This cover closes the underside and chin of a robot's torso. The origin is the hip axis at mid-width; x is forward, z up.

- Floor plate: underside at z = -62, M3 threads at x = -62 and 70, y ±38.
- Camera bracket: two M3 threads at (151.7, ±33, -42.4), facing 45° forward and down.
- Camera: a face of 90 × 25, centred at (129.3, 0, -56.8) and looking the same way. Keep its view free by 45° to each side, 20° up and 40° down.
- Charging contacts: a block of 26 × 50 at x = 40, whose face lies at z = -72.
- Rear cover: begins at x = -85.
- Face cover: its lower edge runs from (x, z) = (61, 0) to (160, -37).
- Side covers: their lower edge, at y ±54, runs through (x, z) = (-48, -83), (-16, -41), (40, -17) and (86, 14). A cone round each hip has radius 60 at y = 78.5 and 46 at y = 104.5.

It meets hands and floor dust. 1,000 a year, removable alone.

Belly, jaws and chin become one tub, so no seam crosses the camera's view. It is injection moulded in PC-ABS with a 2.4 mm wall, and its lower edges are rounded by 10 mm.

The chin slopes at 45°, square to the camera's line of sight. A funnel leads in from it to a window of 83 × 12.5 and stops 0.3 mm before the camera's face. It flares by 50° at the ends, 27° above and 48° below, so each side clears the required view.

Four bosses stand on the floor plate and take countersunk screws. The two chin screws lie at 45° to the others. Moulding their holes would need another moving core, so these are drilled in a jig, through small pads that rest on the bracket.

The charging block gets an opening 1 mm larger than itself. The upper edges follow the face cover, side covers and hip cones with a gap of 0.3 mm.

CAD program (build123d, mm):

```python
"""Belly cover."""

import math
from collections import namedtuple
from functools import cache
from build123d import *

DRAFT = math.tan(math.radians(1.5))  # the upright sides of covers and castings lean so much
SEAM = 0.3  # between covers
PITCHES = {2.5: 0.45, 3: 0.5, 4: 0.7, 5: 0.8, 16: 1}
CLEARANCE = {2.5: 2.9, 3: 3.4, 4: 4.5, 5: 5.5}
HEAD_ROOM = {2.5: 5, 3: 6, 4: 7.5, 5: 9}
COVER_WALL = 2.4
NOSE, TAIL, ROOF, BELLY, TORSO_HALF = 161.5, -96, 215.5, -72, 102
CHIN_Z = -37.5
CHIN_X = 127
SPLIT_Y = 54  # side covers meet top, belly and rear cover here
BILGE_R, BILGE_Z, BELLY_ROUND = 180, 23, 10  # the sides curve in below this height, and are rounded into the belly
JAW_START, JAW_BEND, JAW_TOP = (6, 46), (74, 48), 12  # x at the belly and at the top: where the jaw leaves the side, and where it bends most; the top's z
CHIN_HALF, CHIN_CROWN, CHIN_BLEND = 60, 2.2, (12, 4)  # how far the round between chin and jaw reaches, at the belly and at the top
JAW_SEAM, SHUT_OFF = [(-48, -83), (-16, -41), (40, -17), (86, 14)], math.tan(math.radians(4))  # (x, z): the seam runs round the collar's foot, and its ends lean
SEAM_TOP, SEAM_SHOULDER, SEAM_WAIST, SEAM_CHIN = (114, 78, 212), (44, 99, 119), (61, 95, 0), (160, 59, -37)
COLLAR = [(46, 104.5), (60, 78.5)]
CHIN_SCREWS, CHIN_PAD = (14, 33), 3.4  # up the chin, y; the pads behind them end so deep
WINDOW, WINDOW_DEEP, LIP_ROUND, WINDOW_FLARE = (83, 12.5, 3), 8.8, 1.5, (50, 27, 48)  # the camera's window: width, height, corner; its recess flares at the ends, above and below by these angles
FRAME_X = (-85, 96)
FRAME_Z = (-62, 212)
DECKS = {"Top plate": 196.5, "Shelf": 104, "Floor plate": FRAME_Z[0]}  # their undersides
LID_SCREWS = [(x, y) for x in (-62, 70) for y in (-38, 38)]  # of top and belly cover
DOCK = (26, 50)
DOCK_X = 40
CAMERA_AT = (-12, -WINDOW_DEEP - SEAM)
X, Y, Z = Vector(1, 0, 0), Vector(0, 1, 0), Vector(0, 0, 1)


def facing(at, way):
    """The place at a point whose z points that way."""
    return Plane(origin=at, z_dir=way).location


def across(axis, at):
    """The sketch plane across "x", "y" or "z" at that coordinate; its u and v are the two other axes in order."""
    return {"x": Plane.YZ.offset(at), "y": Plane.XZ.offset(-at), "z": Plane.XY.offset(at)}[axis]


def outline(points):
    """A face from its corners (u, v); (u, v, r) is rounded, and ("arc", u, v) bends that side through a point."""
    edges, corners = [], [k for k, p in enumerate(points) if p[0] != "arc"]
    for k, after in zip(corners, corners[1:] + corners[:1]):
        via = points[(k + 1) % len(points)]
        ends = points[k][:2], points[after][:2]
        edges.append(Edge.make_three_point_arc(ends[0], via[1:], ends[1]) if via[0] == "arc" else Edge.make_line(*ends))
    face = Face(Wire(edges))
    for u, v, r in (p for p in points if p[0] != "arc" and len(p) == 3):
        face = face.fillet_2d(r, [face.vertices().sort_by_distance((u, v, 0))[0]])
    return face


def inset(face, by):
    """The same outline, that much further in."""
    return Face(face.outer_wire().offset_2d(-by, kind=Kind.INTERSECTION)) if by else face


def prism(face, axis, start, end):
    """A face drawn out along an axis."""
    return Solid.extrude(across(axis, start) * face, {"x": X, "y": Y, "z": Z}[axis] * (end - start))


def tapered(first, last, axis, start, end):
    """A drafted prism: straight from one outline to another with as many sides."""
    return Solid.make_loft([(across(axis, at) * face).outer_wire() for face, at in ((first, start), (last, end))], ruled=True)


def turned(profile, at=(0, 0, 0), way=Z):
    """A profile of (radius, height) turned about an axis."""
    return Solid.revolve(Plane.XZ * outline(profile), 360, Axis.Z).moved(facing(at, way))


def rod(diameter, at, way, length, taper=0.0):
    """A round post from a point; with taper, its radius shrinks by so much a millimetre."""
    plane = Plane(origin=at, z_dir=way)
    return Solid.make_cone(diameter / 2, diameter / 2 - taper * length, length, plane) if taper else Solid.make_cylinder(diameter / 2, length, plane)


def row_at(rows, at, slopes=None):
    """The row at one place: on the smooth curves if their slopes are given, else straight between two rows."""
    k = max(i for i in range(len(rows) - 1) if i == 0 or rows[i][0] <= at)
    h = rows[k + 1][0] - rows[k][0]
    t = (at - rows[k][0]) / h
    if not slopes:
        return [a + t * (b - a) for a, b in zip(rows[k], rows[k + 1])]
    return [(1 + 2 * t) * (1 - t) ** 2 * a + t * (1 - t) ** 2 * h * p + t * t * (3 - 2 * t) * b + t * t * (t - 1) * h * q
            for a, b, p, q in zip(rows[k], rows[k + 1], slopes[k], slopes[k + 1])]


def wire_of(curves, place):
    """A closed wire through curves of control points; gaps between them are bridged straight."""
    edges = []
    for curve, after in zip(curves, curves[1:] + curves[:1]):
        edges.append(Edge.make_bezier(*(place(*p) for p in curve)))
        if math.dist(curve[-1], after[0]) > 1e-6:
            edges.append(Edge.make_line(place(*curve[-1]), place(*after[0])))
    return Wire(edges)


def flipped(curves):
    """The other half of a section."""
    return [[(u, -v) for u, v in curve[::-1]] for curve in curves[::-1]]


def less(body, *cutters):
    return Compound(body.cut(*cutters).solids())


def rectangle(u, v, r=0.0):
    return outline([(a, b, r) if r else (a, b) for a, b in ((u[0], v[0]), (u[1], v[0]), (u[1], v[1]), (u[0], v[1]))])


def drafted(face, axis, start, end, slope=DRAFT):
    """A prism that narrows from its first end, to leave a mould."""
    return tapered(face, inset(face, slope * abs(end - start)), axis, start, end)


def handed(body, side):
    """The body as drawn on the +y side, or its mirror image."""
    return body if side > 0 else body.mirror(Plane.XZ)


Hole = namedtuple("Hole", "at way d depth tap through bore sink ream point", defaults=(False, True, None, 0, False, 0.18))


def drilled(points, way, d, depth, **more):
    return [Hole(Vector(p), Vector(way), d, depth, **more) for p in points]


def for_screw(points, way, m, depth, head=0, sunk=False):
    """Clearance holes, with the head let in so deep or countersunk."""
    return drilled(points, way, CLEARANCE[m], depth, bore=(HEAD_ROOM[m], head) if head else None, sink=2.24 * m if sunk else 0)


def cutters(holes, above=0.6):
    """What the drills, taps and counterbores take away."""
    bodies = []
    for h in holes:
        r, core = h.d / 2, (h.d - PITCHES[h.d] * h.tap) / 2 if h.tap else h.d / 2
        mouth = [(r, -above)]
        if h.bore:
            mouth = [(h.bore[0] / 2, -above), (h.bore[0] / 2, h.bore[1]), (r, h.bore[1])]
        elif h.sink:
            mouth = [(h.sink / 2 + above, -above), (r, h.sink / 2 - r)]
        end = [(r, h.depth + 0.6), (0, h.depth + 0.6)]
        if not h.through:
            full = h.depth + (2 * PITCHES[h.d] if h.tap else 0)
            end = [(r, h.depth), *([(core, h.depth), (core, full)] if h.tap else []), (0, full + 2 * h.point * core)]
        bodies.append(turned([(0, -above), *mouth, *end], h.at, h.way))
    return bodies


def seam_lines(y=None, grow=0.0):
    """Corners (x, z) of the opening that the front cover fills; at a given y, those of the bevel round it."""
    marks, bevels, lines = (SEAM_TOP, SEAM_SHOULDER, SEAM_WAIST, SEAM_CHIN), (1.1, 0.9, 0.5), []
    for a, b, bevel in zip(marks, marks[1:], bevels):
        out = Vector(b[2] - a[2], a[0] - b[0]).normalized()
        lines.append([Vector(p[0], p[2]) + out * (grow if y is None else bevel * (y - p[1]) + grow * math.hypot(1, bevel)) for p in (a, b)])
    lines = [[Vector(300, 240), Vector(0, 240)], *lines, [Vector(260, -200), Vector(260, 0)]]
    corners = []
    for (a, b), (c, d) in zip(lines, lines[1:] + lines[:1]):
        p = a + (b - a) * ((c - a).cross(d - c).Z / (b - a).cross(d - c).Z)
        corners.append((p.X, p.Y))
    return corners


def opening(grow=0.0, y=None):
    top, shoulder, waist, *rest = seam_lines(y, grow)
    r = 24 + grow + (0 if y is None else 0.45 * (y - SEAM_SHOULDER[1]))
    return outline([top, (*shoulder, r), (*waist, r), *rest])


def side_half(z, wall=0.0):
    """The torso's half width below the bilge's start."""
    return TORSO_HALF - BILGE_R + math.sqrt((BILGE_R - wall) ** 2 - (BILGE_Z - z) ** 2)


def collar_r(y):
    return row_at([p[::-1] for p in COLLAR], y)[1]


def bevel(wall=0.0):
    """What the bevel round the front cover takes from the left side."""
    return tapered(opening(wall, 52), opening(wall, 125), "y", 52, 125)


def beside_seam(x, y):
    """All on one side of the seam between side cover and jaw, as far as x, from that y outward."""
    face, way = outline([*JAW_SEAM, (x, JAW_SEAM[-1][1]), (x, JAW_SEAM[0][1])]), Vector(-SHUT_OFF, 1, SHUT_OFF)
    return Solid.extrude((across("y", SPLIT_Y) * face).moved(Pos(way * (y - SPLIT_Y))), way * 80)


@cache
def jaw_skin(wall=0.0):
    """Belly, jaws and chin as one rounded body; with a wall, the room inside it."""
    wires = []
    for k in range(7):
        z = BELLY + wall + k * (JAW_TOP - BELLY) / 6
        _, start, bend, blend = row_at(list(zip((BELLY, JAW_TOP), JAW_START, JAW_BEND, CHIN_BLEND)), z)
        half, nose, back = side_half(z, wall), CHIN_X + z - BELLY - math.sqrt(2) * wall, FRAME_X[0] + SEAM - wall
        knee, corner, crown = Vector(bend - 0.2 * wall, half), Vector(nose - CHIN_CROWN, CHIN_HALF - 0.7 * wall), Vector(nose + CHIN_CROWN, 0)
        before, after = (corner + (p - corner).normalized() * (blend - 0.5 * wall) for p in (knee, crown))
        side = [[(p.X, p.Y) for p in curve] for curve in ((Vector(start, half), knee, before), (before, corner, after))]
        curves = [*side, [(after.X, after.Y), (crown.X, 0), (after.X, -after.Y)], *flipped(side), [(back, -half), (back, half)]]
        wires.append(wire_of(curves, lambda u, v: (u, v, z)))
    body = Solid.make_loft(wires)
    return body.fillet(BELLY_ROUND - wall, [e for e in body.faces().sort_by(Axis.Z)[0].edges() if e.center().X > FRAME_X[0] + 1])


def level(points, z):
    return [(x, y, z) for x, y in points]


def moulded(outside, core, holes=(), slides=()):
    """A moulding: what its cavity forms, less its core and slides, and the holes that are drilled afterwards."""
    with BuildPart() as piece:
        add(outside, clean=False)
        for tool in (core, *slides):
            add(tool, mode=Mode.SUBTRACT, clean=False)
        if holes:
            add(cutters(holes), mode=Mode.SUBTRACT, clean=False)
    return piece.part


CHIN_UP = Vector(NOSE - CHIN_X, 0, CHIN_Z - BELLY).normalized()
CHIN_OUT = Vector(CHIN_UP.Z, 0, -CHIN_UP.X)


def chin(up, out, y=0.0):
    """A point measured from the middle of the chin's face."""
    return Vector((NOSE + CHIN_X) / 2, y, (CHIN_Z + BELLY) / 2) + CHIN_UP * up + CHIN_OUT * out


def lid_holes(top):
    return for_screw(level(LID_SCREWS, ROOF - 0.2 if top else BELLY + 0.2), -Z if top else Z, 3, 11, sunk=True)


def chin_holes():
    return for_screw([chin(CHIN_SCREWS[0], -0.6, way * CHIN_SCREWS[1]) for way in (-1, 1)], -CHIN_OUT, 3, CHIN_PAD - 0.6, sunk=True)


def camera_recess(wall=0.0):
    """It flares from the camera's window out through the chin; with a wall, the funnel round it."""
    (wide, high, corner), flares = WINDOW, [math.tan(math.radians(a)) for a in WINDOW_FLARE]
    wires = []
    for reach in (0 if wall else -0.1, 12):
        ends, above, below = (reach * flare + wall * math.hypot(1, flare) for flare in flares)
        mouth = rectangle((-wide / 2 - ends, wide / 2 + ends), (-high / 2 - below, high / 2 + above), corner + 0.7 * reach + wall)
        wires.append((Plane(chin(CAMERA_AT[0], reach - WINDOW_DEEP), x_dir=Y, z_dir=CHIN_OUT) * mouth).outer_wire())
    return Solid.make_loft(wires, ruled=True)


def belly_neighbours():
    """What front and side covers take of the belly's body, seams included."""
    y0, y1 = COLLAR[1][1] - 4, 125
    collar = turned([(0, y0), (collar_r(y0) + SEAM, y0), (collar_r(y1) + SEAM, y1), (0, y1)], way=Y)
    left = bevel(), collar, beside_seam(TAIL - 30, SPLIT_Y - SEAM).moved(Pos(0.7 * SEAM, 0, -0.7 * SEAM))
    return [prism(opening(SEAM), "y", -y1, y1), *(handed(body, side) for body in left for side in (-1, 1))]


@cache
def belly_cover_moulding():
    """The chin's funnel ends 0.3 mm before the camera's face."""
    dock = rectangle((DOCK_X - DOCK[0] / 2 - 0.5, DOCK_X + DOCK[0] / 2 + 0.5), (-DOCK[1] / 2 - 0.5, DOCK[1] / 2 + 0.5), 3)
    recess, outside = camera_recess(), less(jaw_skin(), camera_recess()).solid()
    outside = outside.fillet(LIP_ROUND, [e for e in outside.edges() if all(body.shell().distance_to(e @ 0.5) < 0.01 for body in (recess, jaw_skin()))])
    for body in (*belly_neighbours(), drafted(dock, "z", BELLY - 1, BELLY + 4), *cutters(lid_holes(False))):
        outside = less(outside, body)
    bosses = [rod(7, p, -Z, 14, -DRAFT) for p in level(LID_SCREWS, DECKS["Floor plate"])]
    pads = [rod(8, chin(CHIN_SCREWS[0], -CHIN_PAD, way * CHIN_SCREWS[1]), CHIN_OUT, 2, -1.2) for way in (-1, 1)]
    return outside, less(jaw_skin(COVER_WALL), camera_recess(COVER_WALL), *bosses, *pads)


result = moulded(*belly_cover_moulding(), chin_holes())
```
